The lowest bay of a model skydiver's torso holds battery and receiver, and both must stay put in a 20 g landing. This piece stands between them, across the bay.

Datum: the middle of the bay's floor, with x to the figure's left and heights upward. The bay is 107 mm wide; the lowest servo screws sit 26 mm above the floor. Further back, a lug for the back cover reaches 15 mm inward from each side wall, its lower edge 23 mm above the floor; the piece goes in and out beneath both. From the battery's rear face to the padding behind there are 9.8 mm.

The receiver is 35 mm wide, 13 mm high and 19 mm deep, and half its depth lies in this piece. Its centre is at x = -15.5 and its underside 5 mm up. Five plugs enter from above, between x = -13 and 0. The battery's slack leads and pull tab need a place between x = 12 and 35, down to 8 mm above the floor, and must lift out freely. All of it has to come out by hand. We make 50 a year.

The piece has to hold two units without fasteners and let go by hand, so it is soft foam. A 10 mm sheet in the 9.8 mm gap is squeezed by 0.2 mm and keeps the battery forward. The laser cuts the whole outline in one pass.

The block is 107 mm wide, so the side walls locate it, and 23 mm high, which just passes under the cover's lugs. The receiver sits in a window 13 mm high and 34.4 mm wide, 0.6 mm less than its case, so the foam grips its ends. Below it 5 mm of foam cushions the landing, and 5 mm above keeps it from jumping out.

Over the plugs that upper strip is cut away for 16 mm, from x = -14.3 to 1.7. They can be pulled straight up.

The leads and tab lie in an open notch from x = 11 to 37, with its floor at 6 mm. Between notch and receiver 9.3 mm of foam remains, enough to keep the window's end from giving way.

CAD program (FreeCAD, mm):

```python
"""Receiver pad. Heights run along y and count from the torso's top edge: the bay's floor is at y = -157."""

import FreeCAD as App
import Part
from FreeCAD import Vector

PLY = 3
FOAM = 10
TORSO_W, TORSO_H = 113, 160
INNER_X = TORSO_W / 2 - PLY
LUG_W = 16
LUG_Z = -126
SQUEEZE = 0.6
RECEIVER = (35, 19, 13)
RECEIVER_X = -15.5
RECEIVER_TOP = -139
PLUG_WAY = 16
FOAM_TOP = LUG_Z - LUG_W / 2
FOAM_FLOOR = PLY - TORSO_H
LEAD_BAY = (11, 37, -151)


def foam_block(left, right, roof=FOAM_TOP):
    """Makes a block that stands on the torso's floor."""
    block = Part.makeBox(right - left, roof - FOAM_FLOOR, FOAM, Vector(left, FOAM_FLOOR, 0))
    return block.makeFillet(1, [e for e in block.Edges if e.BoundBox.ZLength > FOAM / 2])


def foam_notch(left, right, floor):
    return Part.makeBox(right - left, FOAM_TOP - FOAM_FLOOR, FOAM, Vector(left, floor, 0))


def receiver_nest():
    """Makes the receiver's window and the way for its plugs."""
    width = RECEIVER[0] - SQUEEZE
    end = RECEIVER_X + width / 2
    window = Part.makeBox(width, RECEIVER[2], FOAM, Vector(end - width, RECEIVER_TOP - RECEIVER[2], 0))
    return window.fuse(foam_notch(end - PLUG_WAY, end, RECEIVER_TOP - 1)).removeSplitter()


pad = foam_block(-INNER_X, INNER_X)
pad = pad.cut(receiver_nest())
pad = pad.cut(foam_notch(*LEAD_BAY))

result = pad.removeSplitter()
Part.show(result)
```
